Each landing skid of our spraying drone is made of a straight ground tube between two bent legs. Your part joins tube to leg, end to end and in line, and must come apart when a customer bends a leg.

Take the joint, where the two ends meet, as the datum. Both tubes are 18 mm outside with a 1.5 mm wall. Each has a 3.4 mm hole drilled vertically through it, 7 mm from its end, for an M3 x 25 screw put in from above. The tubes' axis lies 17 mm above the ground, and soft pads begin 48 mm out along the legs.

In a 3 g landing the splayed legs pull on the joint with up to 75 N. It drags through stubble, mud and fertiliser. Four per aircraft, 1,200 a year.

A sleeve over both ends is the simplest joint that keeps the tubes in line. It is turned from 6061-T6 bar, then drilled and anodised.

It is 30 mm long, so each tube enters by 15 mm. The bore is 18.2 mm, which lets drawn tube slide in, with a 0.4 mm chamfer at each mouth. Outside it measures 24 mm and stays 5 mm off flat ground. Both ends taper to 21 mm, so stubble slides past.

One screw holds each tube. It passes a clear hole in the upper wall, crosses the tube, and screws into the lower wall, so there is no nut to lose in a field. The wall is 2.9 mm, nearly six pitches of M3 thread. The 75 N loads the screw in double shear: even on its 4.5 mm² core section that is under 9 MPa.

CAD program (OpenSCAD, mm):

```openscad
// Skid coupler.

$fn = 96;

CLEAR_3 = 3.4;
LEAD_IN = 0.4;
TUBE_SLIP = 0.2;

LEG_D = 18;
LEG_BORE = LEG_D + TUBE_SLIP;
COUPLER_D = 24;
COUPLER_LENGTH = 30;
COUPLER_SCREW = 7;
SCREW_D = 3;
HOLE_DEPTH = 4;

eps = 0.01;

// Radius and height of a turned piece, ready to revolve about Z.
COUPLER_OUTSIDE = [
    [COUPLER_D / 2 - 1.5, COUPLER_LENGTH / 2],
    [COUPLER_D / 2, COUPLER_LENGTH / 2 - 3],
    [COUPLER_D / 2, 3 - COUPLER_LENGTH / 2],
    [COUPLER_D / 2 - 1.5, -COUPLER_LENGTH / 2]
];
COUPLER_INSIDE = [
    [LEG_BORE / 2 + LEAD_IN, -COUPLER_LENGTH / 2],
    [LEG_BORE / 2, LEAD_IN - COUPLER_LENGTH / 2],
    [LEG_BORE / 2, COUPLER_LENGTH / 2 - LEAD_IN],
    [LEG_BORE / 2 + LEAD_IN, COUPLER_LENGTH / 2]
];

module coupler_holes() {
    for (way = [1, -1]) translate([way * COUPLER_SCREW, 0, 0]) {
        // clearance hole in the top
        translate([0, 0, COUPLER_D / 2 - HOLE_DEPTH])
            cylinder(d = CLEAR_3, h = HOLE_DEPTH + eps);
        // threaded hole in the bottom, at the thread's size
        translate([0, 0, -COUPLER_D / 2 - eps])
            cylinder(d = SCREW_D, h = HOLE_DEPTH + eps);
    }
}

module coupler() {
    difference() {
        rotate([0, 90, 0])
            rotate_extrude()
                polygon(concat(COUPLER_OUTSIDE, COUPLER_INSIDE));
        coupler_holes();
    }
}

coupler();
```
